We need a post on a trolley's deck to hold two adhesive pipes and a thick cable conduit, and to lead them up over a turning boom.

The post stands on a steel foot plate, 80 × 170 mm. Origin: the middle of the plate's upper face. Five conduit clips, each with one M6 × 12 screw through 4 mm of clip, go on the side at x = −30, at heights of 379, 1,059, 1,329, 1,639 and 1,929 mm, on the middle of that side. Two pipe clamps go on the side at y = 30, each on a spacer 20 mm thick and with one M8 screw at x = 10, at heights of 988 and 1,925 mm; the screws reach 9 mm past the spacers.

The pipes go on upward. A snagged hose can pull them sideways with 100 N, 2.8 m above the foot. The hall is dry. Twelve posts a year.

Flat sides 60 mm apart suit a square tube, 60 × 60 × 8 in S235, sawn to 2,050 mm. That carries it 125 mm past the upper clamp.

The hose's pull makes 100 × 2.8 = 280 N·m at the foot. With a section modulus of 22.7 cm³ the stress is 12 MPa, and the top moves about 3 mm, so the pipes stay put. A thinner wall would also be strong enough, but the clips and clamps are screwed from outside into a closed tube. In an 8 mm wall, M6 and M8 screws get at least one diameter of thread, with no rivet nuts.

There are five M6 threads down the middle of one side and two M8 threads on the next, 10 mm off centre. The rest is plain tube, painted after the foot is welded on.

CAD program (CadQuery, mm):

```python
"""Upright."""

import cadquery as cq

WHEEL_D = 200
AXLE_Z = WHEEL_D / 2
PILLOW_H = 47.6
PAD_T = 20
RHS_H = 160
FRAME_Z = AXLE_Z + PILLOW_H + PAD_T
FRAME_TOP = FRAME_Z + RHS_H
TRAY_T = 2
DECK_TOP = FRAME_TOP + TRAY_T
UPRIGHT_SPOT, UPRIGHT_W, UPRIGHT_WALL, UPRIGHT_R, UPRIGHT_TOP = (720, 450), 60, 8, 12, 2392
UPRIGHT_FOOT_T = 12
UPRIGHT_Z = DECK_TOP + UPRIGHT_FOOT_T
CLIP_Z = (700, 1380, 1650, 1960, 2250)
CLAMP_Z = (1330, 2267)
CLAMP_X = 730
CLIP_REACH = 21


def rounded_bar(w, r, length):
    return cq.Workplane("XY").rect(w, w).extrude(length).edges("|Z").fillet(r)


half = UPRIGHT_W / 2
length = UPRIGHT_TOP - UPRIGHT_Z

clip_holes = (
    cq.Workplane("YZ", origin=(-half, 0, 0))
    .pushPoints([(0, z + CLIP_REACH - UPRIGHT_Z) for z in CLIP_Z])
    .circle(6 / 2)
    .extrude(UPRIGHT_WALL)
)
clamp_holes = (
    cq.Workplane("XZ", origin=(0, half, 0))
    .pushPoints([(CLAMP_X - UPRIGHT_SPOT[0], z - UPRIGHT_Z) for z in CLAMP_Z])
    .circle(8 / 2)
    .extrude(UPRIGHT_WALL)
)

result = (
    rounded_bar(UPRIGHT_W, UPRIGHT_R, length)
    .cut(rounded_bar(UPRIGHT_W - 2 * UPRIGHT_WALL, UPRIGHT_R - UPRIGHT_WALL, length))
    .cut(clip_holes)
    .cut(clamp_holes)
)
```
